One end of the cylinder that moves a demolition robot's outer arm hangs between two cheek plates under the middle arm. Design the pin for it. At full pressure the cylinder puts 130 kN on it.

Sizes from the middle plane, the same on both sides: the eye reaches to 20 mm and has a greased bronze bush of 45 mm bore. A boss bored 45 mm runs from 20.5 to 72 mm, with a tapped M12 hole through to the bore at 46.25 mm. The cheek plate has a 47 mm hole for the pin and ends at 87 mm.

Hoses run along the outside of the cheeks and broken concrete slides past them, so nothing may project. Fifty a year are wanted, and a fitter must be able to drive the pin out on site.

130 kN in double shear on a 45 mm pin is 41 MPa. Bending is greatest at the middle of the eye and, with the bosses bearing over 30 mm, comes to about 186 MPa there. The bush is pressed harder than the pin: 130 kN over 45 x 40 mm is 72 MPa, so the surface must be hard and smooth. I use 42CrMo4, turned, induction-hardened and ground to 44.92 mm.

The pin is 174 mm long, level with the cheeks on both sides, so hoses and rubble find no edge. Two grooves, 13 mm wide and 3 mm deep, lie under the bosses' M12 holes for lock screws. They start about 20 mm outside the eye, where the bending has mostly gone. With the screws out, the pin can be driven out either way; 2 mm chamfers help it back in.

The part in build123d (millimetres):

```python
"""Small cheek pin."""

import math
from collections import namedtuple
from build123d import *

RUN = 0.08  # a pin or rod is so much under its bore
FLOAT = 0.5  # end float on each side of an eye or hub
LEAD = 1  # lead-in chamfer
Pivot = namedtuple("Pivot", "pin seat boss eye eye_w foot_w")
LIGHT = Pivot(pin=45, seat=55, boss=80, eye=84, eye_w=40, foot_w=62)
LOCK_GROOVE_W = 13
LOCK_GROOVE_DEPTH = 3
ARM_2_W = 144
CHEEK_T = 15


def polar(radius, angle, at=(0, 0)):
    return (at[0] + radius * math.cos(math.radians(angle)), at[1] + radius * math.sin(math.radians(angle)))


def heading(p, q):
    return math.degrees(math.atan2(q[1] - p[1], q[0] - p[0]))


def belt_sides(circles):
    """The outward direction of each straight side of a belt that runs anticlockwise; a negative radius is a hollow."""
    return [heading(a, b) - math.degrees(math.acos((a[2] - b[2]) / math.dist(a[:2], b[:2]))) for a, b in zip(circles, [*circles[1:], circles[0]])]


def belt(circles):
    sides = belt_sides(circles)
    with BuildSketch() as sketch:
        with BuildLine():
            for k, (here, there) in enumerate(zip(circles, [*circles[1:], circles[0]])):
                come, go, radius = sides[k - 1], sides[k], here[2]
                if radius:
                    turn = (go - come) % 360 if radius > 0 else -((come - go) % 360)
                    ThreePointArc(*(polar(radius, come + turn * part, here) for part in (0, 0.5, 1)))
                Line(polar(radius, go, here), polar(there[2], go, there))
        make_face()
    return sketch.sketch


def outline(corners):
    """A polygon; a corner with a third number is rounded to that radius."""
    if sum(a[0] * b[1] - a[1] * b[0] for a, b in zip(corners, [*corners[1:], corners[0]])) < 0:
        corners = corners[::-1]
    circles = []
    for before, corner, after in zip([corners[-1], *corners], corners, [*corners[1:], corners[0]]):
        come = heading(before, corner)
        turn = (heading(corner, after) - come + 180) % 360 - 180
        radius = math.copysign(corner[2], turn) if len(corner) > 2 else 0
        circles.append((*polar(radius / math.cos(math.radians(turn / 2)), come + turn / 2 + 90, corner), radius))
    return belt(circles)


def half_section(points):
    """The half section of a turned piece, from (diameter, z) points."""
    return Plane.XZ * outline([(d / 2, z) for d, z in points])


def inner_boss_length(pivot, gap):
    return (gap - pivot.eye_w) / 2 - FLOAT


def inner_lock_off(pivot, gap):
    return gap / 2 - inner_boss_length(pivot, gap) / 2


pivot = LIGHT
length = ARM_2_W + 2 * CHEEK_T
groove_off = inner_lock_off(LIGHT, ARM_2_W)

d, deep = pivot.pin - RUN, pivot.pin - 2 * LOCK_GROOVE_DEPTH
with BuildPart() as pin:
    Cylinder(d / 2, length)
    chamfer(pin.edges().filter_by(GeomType.CIRCLE), 2 * LEAD)
    for z in (-groove_off, groove_off):
        low, high = z - LOCK_GROOVE_W / 2, z + LOCK_GROOVE_W / 2
        revolve(half_section([(deep, low), (d + 2, low), (d + 2, high), (deep, high)]), mode=Mode.SUBTRACT)

result = pin.part
```
